A robot's stand has four upright legs of square tube. I need the member that ties two of them together across the shorter side, so that the legs can't sway separately.

Measure from the floor and from one leg's inner face. The facing sides of the two legs are parallel and 416 mm apart. Each is 120 mm wide, but its corners are rounded to 16 mm, so less than that is flat. The member's centre line is level, 340 mm above the floor and in the middle of the leg's width.

When the robot starts or stops its swing, each end sees a bending moment of up to 1.5 kN m, in either direction, many times a minute. The hall is dry. Two go into each stand, 8,000 a year.

The leg's flat sets the width: 120 less two corners of 16 leaves 88 mm. A tube 80 mm wide lands wholly on it and leaves 4 mm each side for the edge of the weld. A wider one would run onto the rounded corners and leave gaps to fill.

The height and the wall follow from the load. An 80 mm square tube with a 5 mm wall has a section modulus of about 33,000 mm³, so 1.5 kN m would give 46 MPa. S235 bears that easily under a steady load, but here the load reverses at a weld, so the stress would swing by 91 MPa. A tube's end welded to another tube's face bears a swing of only about 26 MPa endlessly. The square tube would exceed that 3.5 times: its welds could crack after some 120,000 swings, which at ten a minute is about 200 hours. So the section is 200 x 80 x 8 mm, with the long side upright. Its modulus of about 185,000 mm³ brings the swing down to 16 MPa. Its ends are bevelled at 45 degrees all round and welded through the full wall, since a 4 mm fillet would be too thin for this load. A closed section also resists the twist that a flat bar or an angle would allow.

The length is 412 mm, sawn square at both ends. That leaves a gap of 2 mm at each leg, through which the weld, laid from outside, reaches the inside of the wall. The legs' faces are parallel, so no mitre or coping is needed, and a saw with a length stop does all but the bevels.

CAD program (FreeCAD, mm):

```python
"""Short rail. It lies along z, with y upward and a welding gap at each end; one leg's inner face is at z = 0. Its centre line, x = y = 0, is level in the stand, 340 above the floor."""

import FreeCAD as App
import Part
from FreeCAD import Vector

FOOT_AT = (268, 310)
LEG, RAIL = (120, 8), (80, 200, 8)  # tubes: the square leg's width and wall; the rail's width, height and wall
ROOT_GAP, ROOT_FACE = 2, 1  # for a weld through the full wall: the gap to each leg, and what the bevel leaves of the wall's end
RAIL_LENGTHS = [2 * half - LEG[0] - 2 * ROOT_GAP for half in FOOT_AT]


def upright(width, height, r, low, high):
    """A bar along z from low to high, centred on the axis, with its long edges rounded."""
    bar = Part.makeBox(width, height, high - low, Vector(-width / 2, -height / 2, low))
    middle = (low + high) / 2
    return bar.makeFillet(r, [e for e in bar.Edges if abs(e.CenterOfMass.z - middle) < 0.001])


width, height, wall = RAIL
low, high = ROOT_GAP, ROOT_GAP + RAIL_LENGTHS[0]

tube = upright(width, height, 2 * wall, low, high)
ends = [e for e in tube.Edges if min(abs(e.CenterOfMass.z - low), abs(e.CenterOfMass.z - high)) < 0.001]
tube = tube.makeChamfer(wall - ROOT_FACE, ends)  # the bevels for the welds
tube = tube.cut(upright(width - 2 * wall, height - 2 * wall, wall, low, high))

result = tube
Part.show(result)
```
